- Middle floor of a wheeled indoor robot: carries 12.6 kg of batteries and the circuit boards, and joins the frame posts. 150 a year; damp air.
- Datum: plate centre, mm.
- M8 frame posts: below at (±118, ±106), above at (±125, ±125). Each upper post passes up to 400 N down, or 200 N up.
- Four suspension guide rods end here at (±170, ±76) in spigots of 8.98 diameter, 2.5 long, to be located closely; M5 screws from above, with flanged heads of 11.8 diameter.
- M6 rods: (±102, 138).
- M4: battery tray (±60, 88 and 188); rail (±58, −52), all with nuts below. The rail's screw at (−58, −52) also bonds the frame to 0 V.
- Hanging brackets at 42°, 138°, 222° and 318°: two M4 each, at radius 235, 6 either side. They pass down outside radius 250.
- M3 board standoffs: (±140 and ±210, ±30), (±70, −125 and −205), (0, −140 and −203).
- Cable grommets for 20 mm holes: (112, −20), (−112, 20), (±105, −175), (−192, 112).

Everything here is a hole pattern in one plane, so a laser-cut disc of S235 does the job without bends or welds. A radius of 245 mm leaves about 8 mm of steel outside the bracket holes and stays inside the brackets.

The thickness is 3 mm. It is deeper than the 2.5 mm spigots, so the M5 screws clamp the rods before a spigot can stand proud. It also gives M3 six turns of thread and M4 four, enough to tap the board and bracket holes directly. Upper and lower posts stand 20 mm apart, so 400 N bends the plate with 8 N·m; over a strip 60 mm wide that is about 89 MPa.

The four rod holes are reamed to 9 mm in a jig, because they set how parallel the rods stand. Tray, rail and M6 rods get clearance holes. Powder coating protects the plate from damp. It is some 0.08 mm thick and the spigots have only 0.02 mm of play, so the rod holes are masked, and so are the threads. A 10 mm spot on the underside round the rail hole at (−58, −52) stays bare too, so that the nut there makes contact for the 0 V bond.

The model, in CadQuery:

```python
"""Second deck."""

import math
import cadquery as cq


def sin(angle):
    return math.sin(math.radians(angle))


def cos(angle):
    return math.cos(math.radians(angle))


def corners(x, y, at=(0, 0)):
    return [(at[0] + i * x, at[1] + k * y) for i in (1, -1) for k in (1, -1)]


SIDES = (1, -1)  # left, right
CLEAR = {3: 3.4, 4: 4.5, 5: 5.5, 6: 6.6, 8: 9}  # clearance holes
SHELL_ANGLES = (42, 138, 222, 318)
DECK_R = 245
DECK_T = 3
LOWER_PILLARS = corners(118, 106)
UPPER_PILLARS = corners(125, 125)
GROMMET_HOLE = 20
DECK_GROMMETS = [(112, -20), (-112, 20), (-105, -175), (105, -175), (-192, 112)]
SHELL_BRACKET_SCREWS = [(235, s * 6) for s in SIDES]
POST_X = 170
POST_Y = 76
POST_SEAT = 9
POSTS = corners(POST_X, POST_Y)
BATTERY_Y = 138
PAN_SCREWS = corners(60, 50)
TIE_RODS = 204
RAIL_Y = -52
RAIL_SCREWS = 116
MAIN_Y = -165
MAIN_SCREWS = corners(70, 40)
MAIN_PROPS = [(0, 25), (0, -38)]
DRIVER_X = 175
DRIVER_SCREWS = corners(35, 30)


def drilled(part, holes):
    """Drills the part from its top at (places, diameter) pairs, right through."""
    for places, d in holes:
        part = part.faces(">Z").workplane(origin=(0, 0, 0)).pushPoints(places).hole(d)
    return part


def pair(pitch, at=(0, 0)):
    return [(at[0] + s * pitch / 2, at[1]) for s in SIDES]


def moved(places, x, y, turn=0):
    return [(x + u * cos(turn) - v * sin(turn), y + u * sin(turn) + v * cos(turn)) for u, v in places]


SHELL_BRACKET_PLACES = [p for a in SHELL_ANGLES for p in moved(SHELL_BRACKET_SCREWS, 0, 0, a)]
DRIVER_PLACES = [p for s in SIDES for p in moved(DRIVER_SCREWS, s * DRIVER_X, 0)]
MAIN_PLACES, PROP_PLACES = moved(MAIN_SCREWS, 0, MAIN_Y), moved(MAIN_PROPS, 0, MAIN_Y)
PAN_PLACES = moved(PAN_SCREWS, 0, BATTERY_Y)
ROD_PLACES = pair(TIE_RODS, (0, BATTERY_Y))
RAIL_PLACES = pair(RAIL_SCREWS, (0, RAIL_Y))

plate = cq.Workplane("XY").circle(DECK_R).extrude(DECK_T)
plate = drilled(plate, [
    (LOWER_PILLARS + UPPER_PILLARS, CLEAR[8]),
    (POSTS, POST_SEAT),
    (ROD_PLACES, CLEAR[6]),
    (DECK_GROMMETS, GROMMET_HOLE),
    (PAN_PLACES + RAIL_PLACES, CLEAR[4]),
    (SHELL_BRACKET_PLACES, 4),
    (DRIVER_PLACES + PROP_PLACES + MAIN_PLACES, 3),
])

result = plate
```
